The rear end of an air cylinder needs a cap that lets air in and takes the pull of the tie rods. Take the joint with the next block as datum, z positive toward that block.

That block is 28 mm square, with a 15 mm recess 3.2 deep for an O-ring 12 × 1.5, and a 9 mm air passage on the axis. Four 3.5 mm tie rods stand at ±10.25 mm both ways and end at z = −10.25; their M3 thread begins at z = −3.5. Sleeve nuts 5.3 mm across and 10 long go on them, driven by a 3 mm key from behind. Each pulls 830 N, and none may stick out at the back.

The air connection is G1/8, facing up. Pressure is 7 bar. You have 30 mm square and 20 mm of length. Build rate: 300 a year.

Port and nuts share a short length, so their places settle the shape. I use 28 mm square 6061-T6 bar, 15 mm long. The boss side is turned; back face, nut wells and port are done on the mill.

The boss, 14.96 mm across and 2 long, centres the cap and leaves 1.2 mm for the 1.5 mm O-ring. The nut wells are 5.5 mm wide and 10.3 deep, so the nuts lie below the back face. Each nut bears on 11.3 mm² round a 3.7 mm hole: 830 / 11.3 = 73 MPa, well inside what 6061-T6 stands. The wall outside each well is 1 mm.

The port sits at mid-length, between the upper wells, with 2.6 mm of metal to each. It meets a blind 9 mm passage that leaves a 4 mm floor at the back. Countersinks in the front face guide the tie rods in.

CAD program (build123d, mm):

```python
"""Rear cap. It meets the next block at z = 0, and +y is up."""

import math
from build123d import *

EDGE = 0.4
SMALL_EDGE = 0.3
HEAD_W, HEAD_R = 28, 0.5
CAP_L = 15
SLIP = 0.04  # off every pilot
BOSS_D, BOSS_L = 15, 2  # the boss sits in the next block's recess, on an O-ring
PASSAGE_D = 9
CAP_ROOM = 11
PORT_D = 9.728
PORT_DRILL = 8.8
PORT_TAPPED, PORT_DRILLED = 7, 10.5
TIE_AT = 10.25
TIES = [(a * TIE_AT, b * TIE_AT) for a in (-1, 1) for b in (-1, 1)]
TIE_HOLE_D, TIE_SINK_D = 3.7, 5  # a rod enters each of its holes by a countersink
TIE_WELL_D, TIE_WELL_DEPTH = 5.5, 10.3
UP = (Align.CENTER, Align.CENTER, Align.MIN)
DOWN = (Align.CENTER, Align.CENTER, Align.MAX)
CONE = math.tan(math.radians(31))  # height of a 118 degree drill point over its radius


def section(*points):
    """Half a section through the z axis, from (diameter, z) points."""
    with BuildSketch(Plane.XZ) as sketch:
        with BuildLine():
            Polyline(*[(d / 2, z) for d, z in points], close=True)
        make_face()
    return sketch.sketch


def well(d, depth):
    """A flat-bottomed hole down from the current locations."""
    Cylinder(d / 2, depth, align=DOWN, mode=Mode.SUBTRACT)


def drilled(d, depth):
    """A hole that ends in the drill's point."""
    well(d, depth)
    with Locations(Location((0, 0, -depth), (180, 0, 0))):
        Cone(d / 2, 0, d / 2 * CONE, align=UP, mode=Mode.SUBTRACT)


def sink(d, size):
    """A 45 degree chamfer at the mouth of a hole."""
    Cone(d / 2, d / 2 + size, size, align=DOWN, mode=Mode.SUBTRACT)


def facing(at, way):
    return Plane(at, z_dir=way)


def square(length):
    """The cap's square bar, down from z = 0."""
    with BuildSketch() as bar:
        RectangleRounded(HEAD_W, HEAD_W, HEAD_R)
    extrude(bar.sketch, amount=-length)


def boss(z, way):
    """The pilot that enters the next block."""
    d, end = BOSS_D - SLIP, z + way * BOSS_L
    revolve(section((0, z), (d, z), (d, end - way * EDGE), (d - 2 * EDGE, end), (0, end)), Axis.Z)


def tie_sinks(z, way, d):
    """The lead-ins of the four tie rod holes, in the face at z."""
    with Locations(*[facing((x, y, z), (0, 0, way)) for x, y in TIES]):
        sink(d, (TIE_SINK_D - d) / 2)


def port(z, side):
    with Locations(facing((0, side * HEAD_W / 2, z), (0, side, 0))):
        well(PORT_D, PORT_TAPPED)
        drilled(PORT_DRILL, PORT_DRILLED)
        sink(PORT_D, EDGE)


with BuildPart() as cap:
    square(CAP_L)
    boss(0, 1)
    with Locations((0, 0, BOSS_L)):
        well(PASSAGE_D, BOSS_L + CAP_ROOM)
    port(-CAP_L / 2, 1)
    with Locations(*[facing((x, y, -CAP_L), (0, 0, -1)) for x, y in TIES]):
        well(TIE_HOLE_D, CAP_L)
        well(TIE_WELL_D, TIE_WELL_DEPTH)
        sink(TIE_WELL_D, SMALL_EDGE)
    tie_sinks(0, 1, TIE_HOLE_D)

result = cap.part
```
